- Corner upright of a compressor cabinet's welded cage. One part for all four corners, 1,600 a year.
- Datum: top of its 5 mm foot plate, and the cage's end face, front or rear.
- The cage is 620 mm wide. Cross rails 550 mm long fit between the uprights; side rails, 40 mm high, start 44 mm from the end face. The lid lies 854.5 mm up.
- At the front, left and right, an electrical box is held by M6 screws from inside, 30 mm from the end face, 306 and 786 mm up.
- Door lock cams, 140.5 and 640.5 mm up, grip 2 mm inside the cage's side. They come from mid-cabinet to 33.5 mm from the end face.
- Hinge lugs sit on the outer side: 841.5 mm up at the rear, 72.5 and 722.5 at front left.
- Load: about 300 N downward.

The lock cams decide the shape: they must reach behind the upright's outer side. I fold a channel from 2 mm S235, laser cut, with its web on the cage's end face and its open side toward the middle of the cabinet. The cams swing into the opening and hook behind the flange.

- **Section:** 35 mm wide, to fill the space beside the cross rails, and 44 mm deep, to meet the side rails. This depth gives the cams 44 - 33.5 = 10.5 mm of grip.
- **Length:** 852 mm, which stays 2.5 mm under the lid.
- **Holes:** four of 8.7 mm for M6 clinch nuts, in the inner flange only, at 120 and 360 mm above and below the middle. The box needs just two on each side, but the symmetrical row lets the same post be turned end for end.

Load is no issue: 300 N on about 233 mm² is roughly 1.3 MPa.

The part in build123d (millimetres):

```python
"""Post. A channel with its web on y = 0 and the middle of its length on z = 0, 426 mm above the foot plate's top; turned end for end it serves on the other side."""

from build123d import *

X = Vector(1, 0, 0)
Y = Vector(0, 1, 0)
Z = Vector(0, 0, 1)
SIDES = (1, -1)
CLINCH_HOLE = {4: 5.4, 6: 8.7}
PANEL_T = 1.5
FRAME_W = 620
FRAME_T = 2
DECK_Z = 720
POST_W = 35
POST_D = 44
POST_H = 852
POST_FOOT_T = 5
POST_PITCH = 240
POST_Z = DECK_Z + POST_FOOT_T + POST_H / 2
RAIL_L = FRAME_W - 2 * POST_W
BOX_SCREWS = [(s, Vector(s * RAIL_L / 2, PANEL_T + 30, POST_Z + k * POST_PITCH)) for s in SIDES for k in (-0.5, 1.5)]


def seat(at, way=Z, across=None):
    """The place whose z axis points along way, and whose x axis along across."""
    way = Vector(way)
    return Location(Plane(origin=at, z_dir=way, x_dir=across or (Y if abs(way.X) > 0.5 else X - way * way.X)))


def rod(d, at, way, length, mode=Mode.ADD):
    """A cylinder from a point, or from each of a list of points."""
    with Locations(*[seat(p, way) for p in (at if isinstance(at, list) else [at])]):
        Cylinder(d / 2, length, align=(Align.CENTER, Align.CENTER, Align.MIN), mode=mode)


def drill(d, at, way, depth):
    rod(d, at, way, depth, Mode.SUBTRACT)


def folded(line, t, plane, length, r=None):
    """Bent sheet, centred on the plane: line is one face of it, the metal lies to its left, r is the inside radius."""
    r, face = r or t, [Vector(p) for p in line]
    ways = [(b - a).normalized() for a, b in zip(face, face[1:])]
    lefts = [Z.cross(w) for w in (ways[0], *ways, ways[-1])]
    back = [p + (a + b) * (t / (1 + a.dot(b))) for p, a, b in zip(face, lefts, lefts[1:])]
    with BuildSketch(plane) as section:
        Polygon(*face, *back[::-1], align=None)
        for k in range(1, len(face) - 1):
            inner, outer = (back[k], face[k]) if ways[k - 1].cross(ways[k]).Z > 0 else (face[k], back[k])
            for corner, radius in ((inner, r), (outer, r + t)):
                fillet(section.vertices().sort_by_distance(corner)[0], radius)
    extrude(section.sketch, length / 2, both=True)


with BuildPart() as post:
    folded([(-POST_W / 2, POST_D), (-POST_W / 2, 0), (POST_W / 2, 0), (POST_W / 2, POST_D)], FRAME_T, Plane.XY, POST_H)
    drill(CLINCH_HOLE[6], [(0, BOX_SCREWS[0][1].Y - PANEL_T, (k - 1.5) * POST_PITCH) for k in range(4)], -X, POST_W)

result = post.part
```
